Operators run our containerized generator set from behind a side door, and should be able to read the controller and its lamps while it is shut. You design the door's outer shell. All positions are from the middle of the doorway, seen from outside.

- The doorway is 965 mm wide and 1,770 mm high.
- On the right are three strap hinges, at mid-height and 712 mm above and below it. Each has M6 screws at 369 and 439 mm.
- The latch is on the left at mid-height: a 14 mm spindle at 400 mm, M6 screws at 338 and 448 mm.
- A 6 mm backing plate, welded on behind the face, holds the threads for the screws of hinges and latch.
- Controller and lamps lie about 195 mm behind the door's face. They span from 165 mm left to 145 mm right, and from 318 to 502 mm up.
- The window's rubber covers 18 mm of its opening all round.
- A 1.5 mm back sheet closes the shell over sound insulation, and must end 45 mm behind the face.

Rain, noise, hand use. 120 a year.

I make the shell as a shallow tray: 2.5 mm S235, cut by laser, with all four edges folded inward. The flanges stiffen the large flat face and enclose the insulation. They are 43.5 mm deep, so the 1.5 mm back sheet ends at the required 45 mm. The corners are relieved so that neighbouring flanges can fold. Relief alone leaves each corner open by about 5 mm over the flanges' whole depth, and rain on the top flange runs into the insulation. So a 6 mm square steel bar fills each of the two upper reliefs, which are 6.1 mm square, over the full 43.5 mm from the face to the flanges' rims. It is welded in with continuous outside seams before the door is painted, since a bead alone won't bridge 5 mm in 2.5 mm sheet. The bars are drawn square at the front, and are ground there to the round of the bends. The insulation is soft, and gives way to them by 4 mm at its upper corners. The lower two corners stay open as drains. For 120 a year this needs no press tool.

The face is 955 x 1,760 mm, which leaves a gap of 5 mm all round the doorway.

The window opening is 490 x 380 mm, centred 10 mm to the right and 412 mm up. Inside the rubber, 454 x 344 mm stay clear. That shows the controller and both lamps with at least 52 mm to spare, which helps anyone who looks in at an angle. Its corners have a radius of 85 mm, so that the rubber can follow them without kinking.

Eight 6.6 mm holes take the screws of hinges and latch, and an 18 mm hole clears the latch's spindle.

The part in FreeCAD (millimetres):

```python
"""Control door. x runs to the right from the middle of the doorway, y inward from the door's face, and z up from the ground: the middle of the doorway is at z = 1370."""

import math

import FreeCAD as App
import Part
from FreeCAD import Vector


def row(first, step, count):
    return [first + step * k for k in range(count)]


def about(middle, step, count=2):
    return row(middle - step * (count - 1) / 2, step, count)


def span(bay):
    return bay[1] - bay[0]


def middle(bay):
    return (bay[0] + bay[1]) / 2


DOOR_WIDE = 955
DOOR_DEEP = 45
DOOR_T = 2.5
CONTROL_DOOR_Z = (490, 2250)
STRAP_IN = 168
STRAP_PIN_X = 494
STRAP_SCREWS = [(-125, 0), (-55, 0)]
LATCH_X = -400
LATCH_SCREWS = [(-48, 0), (62, 0)]
WINDOW_X, WINDOW_Z, WINDOW = 10, 1782, (490, 380, 85)
CLEAR = {5: 5.5, 6: 6.6, 8: 9, 10: 11, 12: 13.5, 16: 17.5, 20: 22}
BEND = 1.25  # inside radius of a fold, in sheet thicknesses


def line(start, end):
    return Part.LineSegment(Vector(*start), Vector(*end)).toShape()


def arc(start, crown, end):
    return Part.Arc(Vector(*start), Vector(*crown), Vector(*end)).toShape()


def channel(u0, u1, v0, v1, t):
    """A folded channel with its back on v0 and its two legs reaching to v1."""
    inside = BEND * t
    outside = inside + t
    a, b, c = u0 + outside, u1 - outside, v0 + outside  # the bends' centres
    i, o = inside * math.sqrt(0.5), outside * math.sqrt(0.5)
    return Part.Face(Part.Wire([
        line((u0, v1), (u0, c)),
        arc((u0, c), (a - o, c - o), (a, v0)),
        line((a, v0), (b, v0)),
        arc((b, v0), (b + o, c - o), (u1, c)),
        line((u1, c), (u1, v1)),
        line((u1, v1), (u1 - t, v1)),
        line((u1 - t, v1), (u1 - t, c)),
        arc((u1 - t, c), (b + i, c - i), (b, v0 + t)),
        line((b, v0 + t), (a, v0 + t)),
        arc((a, v0 + t), (a - i, c - i), (u0 + t, c)),
        line((u0 + t, c), (u0 + t, v1)),
        line((u0 + t, v1), (u0, v1)),
    ]))


def drill(start, end, d, places):
    """Cylinders along y, at places in (x, z)."""
    return [Part.makeCylinder(d / 2, end - start, Vector(x, start, z), Vector(0, 1, 0)) for x, z in places]


def tray(wide, z0, z1, deep, t):
    """A sheet on y = 0 with four flanges folded toward +y and relieved corners. A square bar is welded into each upper relief, to keep rain out."""
    relief = (BEND + 1) * t + 0.5
    sides = channel(-wide / 2, wide / 2, 0, deep, t)
    sides.translate(Vector(0, 0, z0 + relief))
    ends = channel(z0, z1, 0, deep, t)
    ends.rotate(Vector(0, 0, 0), Vector(0, 1, 0), -90)  # u runs along z
    ends.translate(Vector(wide / 2 - relief, 0, 0))
    sides = sides.extrude(Vector(0, 0, z1 - z0 - 2 * relief))
    ends = ends.extrude(Vector(2 * relief - wide, 0, 0))
    bars = [Part.makeBox(relief, deep, relief, Vector(x, 0, z1 - relief)) for x in (-wide / 2, wide / 2 - relief)]  # drawn with their welds
    return sides.fuse([ends, *bars]).removeSplitter()


def strap_levels(levels):
    return about(middle(levels), span(levels) / 2 - STRAP_IN, 3)


def door_screws(levels):
    return [(STRAP_PIN_X + u, z + v) for z in strap_levels(levels) for u, v in STRAP_SCREWS] + [(LATCH_X + u, middle(levels) + v) for u, v in LATCH_SCREWS]


def window():
    wide, high, radius = WINDOW
    pane = Part.makeBox(wide, DOOR_T, high, Vector(WINDOW_X - wide / 2, 0, WINDOW_Z - high / 2))
    corners = [e for e in pane.Edges if abs(e.Length - DOOR_T) < 1e-6]
    return pane.makeFillet(radius, corners)


def door_tray(levels):
    sheet = tray(DOOR_WIDE, *levels, DOOR_DEEP - 1.5, DOOR_T)
    holes = drill(0, DOOR_T, CLEAR[6], door_screws(levels))
    holes += drill(0, DOOR_T, 18, [(LATCH_X, middle(levels))])
    return sheet.cut(holes)


door = door_tray(CONTROL_DOOR_Z)
door = door.cut(window())

result = door
Part.show(result)
```
